- Gives at least 7 kg of lift in sea water at 300 m, under the deck of an underwater vehicle; 40 a year.
- Datum: deck underside, centre line; y runs aft. Side plates at x ±280; deck from y -500 to 470.
- Level thrusters pass 64 mm below the deck.
- Keep open: camera notch, x ±60 forward of y -236; upright thruster, 190 across, at (0, -70), with bolts and washers beside it out to x ±217.
- Four 12 mm sleeves at (±169, -295) and (±169, 350).
- Thruster feet, 70 × 40, at (±210, -235) and (±210, 290), turned 30°.
- Lamp posts within x ±204 to ±256, y -460 to -402.
- Pod feet at x ±90, y 40 to 170; cables there reach x ±240.
- A tilt unit, a 60 mm tube along y -375 from the notch to x -227, 110 wide at its two 20 mm clamps (x -135 and -195), hangs 29 mm below the deck; its 6 mm cable drops beyond its outer end, at x -240.
- Lift is wanted toward the bow.

At 300 m the water presses with 30 bar, so I take closed-cell PVC foam that crushes at 50 bar, 250 kg/m³, routed from a slab and painted. Each litre lifts 0.775 kg. A 50 mm slab leaves 14 mm above the thrusters, and about 11 litres remain after all the openings, or roughly 8.5 kg.

The outline stops 1 mm short of each side plate. Overlapping rectangular bays with 25 mm corners clear the upright thruster, pod feet and cables. They run on through the stern, where I don't want lift, and leave the bow lobes nearly whole. Thruster feet and lamp posts get at least 4 mm along their sides and about 1.5 mm at their square corners, where the openings are rounded to 10 mm.

The tilt unit needs only 29 mm, so its pocket is 35 deep from above and keeps 15 mm of foam beneath; a 24 mm hole lets its cable down. The sleeves pass through 13 mm holes. The lower outside edge is rounded to 20 mm.

CAD program (build123d, mm):

```python
"""Lower float. Its underside is at z = 0, and the deck's underside at z = 50; x and y are the brief's."""

import math
from typing import NamedTuple
from build123d import *

X = Vector(1, 0, 0)
Z = Vector(0, 0, 1)
SIDES = (-1, 1)  # starboard, port
PITCH = {3: 0.5, 4: 0.7, 5: 0.8, 6: 1, 8: 1.25, 10: 1.5, 12: 1.75}  # ISO coarse threads
SINK = 2.24  # head of an ISO 10642 screw, in diameters


class Drilled(NamedTuple):
    """A hole from its mouth. With a tapped depth, d is the thread's diameter."""
    at: tuple
    along: tuple
    d: float
    depth: float
    tapped: float = 0
    pitch: float = 0
    sink: float = 0
    reamed: bool = False


def both_sides(half):
    """An outline from its port half."""
    return half + [(-x, *rest) for x, *rest in reversed(half)]


WIDTH = 600
PLATE = 20  # all frame plates, saddles and clamps
INNER = WIDTH / 2 - PLATE
NOTCH, NOTCH_Y = 60, -236  # half width and end of the camera's notch
WINDOW_R = 25
SLEEVE_D = 12
FLOAT_T = 50
LOWER_OUTLINE = both_sides([(NOTCH + 2, NOTCH_Y + 2, 55), (NOTCH + 2, -455, 60), (200, -488, 150), (INNER - 1, -485, 40), (INNER - 1, 460, 50)])
LOWER_EDGE_R = 20
LOWER_BAYS = [(0, -70, 260, 230), (0, -70, 440, 54), (0, 155, 440, 300), (0, 100, 500, 110), (0, 340, 260, 180), (0, 405, 440, 54)]  # x, y, width, length
POCKET_DEPTH, POCKET_R = 35, 10  # room for the tilt unit
LAMP_ROOM_X, LAMP_ROOM_W = 229, 62  # for the lamps' slanting posts
LOBE_X = 169
POSTS = [(side * LOBE_X, y) for y in (-295, 350) for side in SIDES]
CAP_T = 5
BUTTON_H = 10
ELBOW_HIGH = 13
THRUSTER_X, BOW_Y, STERN_Y, THRUSTER_Z, VECTOR_ANGLE = 172, -300, 355, 186, 30
MOUNT_Z = 75
MOUNT_L = 40
HANGER_FOOT = 70
CLAMP_EAR = 25
LAMP_Y = -453
LAMP_POST_Z = -38
LAMP_TONGUE = 13
LAMP_POST_NOSE = 45
TILT_Y = -375
CRADLE_HALF = 50
TUBE_D = 60
TUBE_L = 166
TILT_SHOULDER = 6
TILT_X = -CRADLE_HALF - TILT_SHOULDER
TILT_CLAMPS_X = (-135, -195)
TILT_TAIL_X = TILT_X - TUBE_L - CAP_T


def rounded(corners, plane=Plane.XY):
    """A polygon through (x, y, radius) corners."""
    with BuildSketch(plane) as shape:
        Polygon(*[c[:2] for c in corners], align=None)
        for x, y, radius in corners:
            if radius:
                fillet(shape.vertices().sort_by_distance((x, y, 0))[0], radius)
    return shape.sketch


def cutters(holes):
    """The room that drills, taps and countersinks leave."""
    out = []
    for hole in holes:
        start = Plane(Vector(hole.at), z_dir=Vector(hole.along))
        core = hole.d - (hole.pitch or PITCH[hole.d]) if hole.tapped else hole.d
        if hole.depth > hole.tapped:
            out.append(Solid.make_cylinder(core / 2, hole.depth, start))
        if hole.tapped:
            out.append(Solid.make_cylinder(hole.d / 2, hole.tapped, start))
        if hole.sink:
            out.append(Solid.make_cone(hole.sink / 2, core / 2 - 0.1, (hole.sink - core) / 2 + 0.1, start))
    return out


def windows(places, radius, plane=Plane.XY):
    """Rounded rectangles from (x, y, width, length)."""
    with BuildSketch(plane) as shape:
        for x, y, width, length in places:
            with Locations((x, y)):
                RectangleRounded(width, length, radius)
    return shape.sketch


def through(points, d, sunk=0, thick=PLATE):
    return [Drilled((x, y, thick), -Z, d, thick, sink=sunk * SINK) for x, y in points]


def frame_at(origin, z_dir, x_dir):
    return Plane(Vector(origin), x_dir=x_dir, z_dir=z_dir).location


def spot(place, *local):
    return (place * Pos(*local)).position


def heading(place, local):
    return spot(place, *local) - place.position


vectored = [(Vector(side * THRUSTER_X, y, THRUSTER_Z), Vector(side * math.sin(math.radians(VECTOR_ANGLE)), aft * math.cos(math.radians(VECTOR_ANGLE)), 0))
            for y, aft in ((BOW_Y, 1), (STERN_Y, -1)) for side in SIDES]
LEVEL = [frame_at(origin, way, Z.cross(way)) for origin, way in vectored]
HANGERS = [t * Pos(0, 0, MOUNT_Z - MOUNT_L / 2) for t in LEVEL]
TILT_CABLE = (TILT_TAIL_X - ELBOW_HIGH, TILT_Y)


def tilt_room(clamps, plane=Plane.XY):
    """The room for the tilt unit and its anode, from the notch outward: with its clamps, or with its cable elbow."""
    end = TILT_TAIL_X - BUTTON_H - 3
    places = [((end - NOTCH / 2) / 2, TILT_Y, -end - NOTCH / 2, TUBE_D + 4)]
    if clamps:
        places += [(x, TILT_Y, PLATE + 8, TUBE_D + 2 * CLAMP_EAR + 10) for x in TILT_CLAMPS_X]
    else:
        places.append((TILT_TAIL_X, TILT_Y, 2 * ELBOW_HIGH + 22, 26))
    return windows(places, POCKET_R, plane)


LOWER_HOLES = through(POSTS, SLEEVE_D + 1, thick=FLOAT_T) + through([TILT_CABLE], 24, thick=FLOAT_T)

with BuildPart() as foam:
    extrude(rounded(LOWER_OUTLINE), FLOAT_T, dir=Z)
    fillet(foam.edges().group_by(Axis.Z)[0], LOWER_EDGE_R)
    extrude(windows(LOWER_BAYS, WINDOW_R), FLOAT_T, mode=Mode.SUBTRACT)
    with BuildSketch():
        for hanger in HANGERS:
            middle, across = spot(hanger, 0, 0, MOUNT_L / 2), heading(hanger, X)
            with Locations((middle.X, middle.Y)):
                RectangleRounded(HANGER_FOOT + 8, MOUNT_L + 8, POCKET_R, math.degrees(math.atan2(across.Y, across.X)))
        with Locations([(side * LAMP_ROOM_X, LAMP_Y - LAMP_POST_Z - (LAMP_POST_NOSE - LAMP_TONGUE) / 2) for side in SIDES]):
            RectangleRounded(LAMP_ROOM_W, LAMP_POST_NOSE + LAMP_TONGUE + 8, POCKET_R)
    extrude(amount=FLOAT_T, mode=Mode.SUBTRACT)
    extrude(tilt_room(True, Plane.XY.offset(FLOAT_T)), POCKET_DEPTH, dir=-Z, mode=Mode.SUBTRACT)
    add(cutters(LOWER_HOLES), mode=Mode.SUBTRACT)

result = foam.part
```
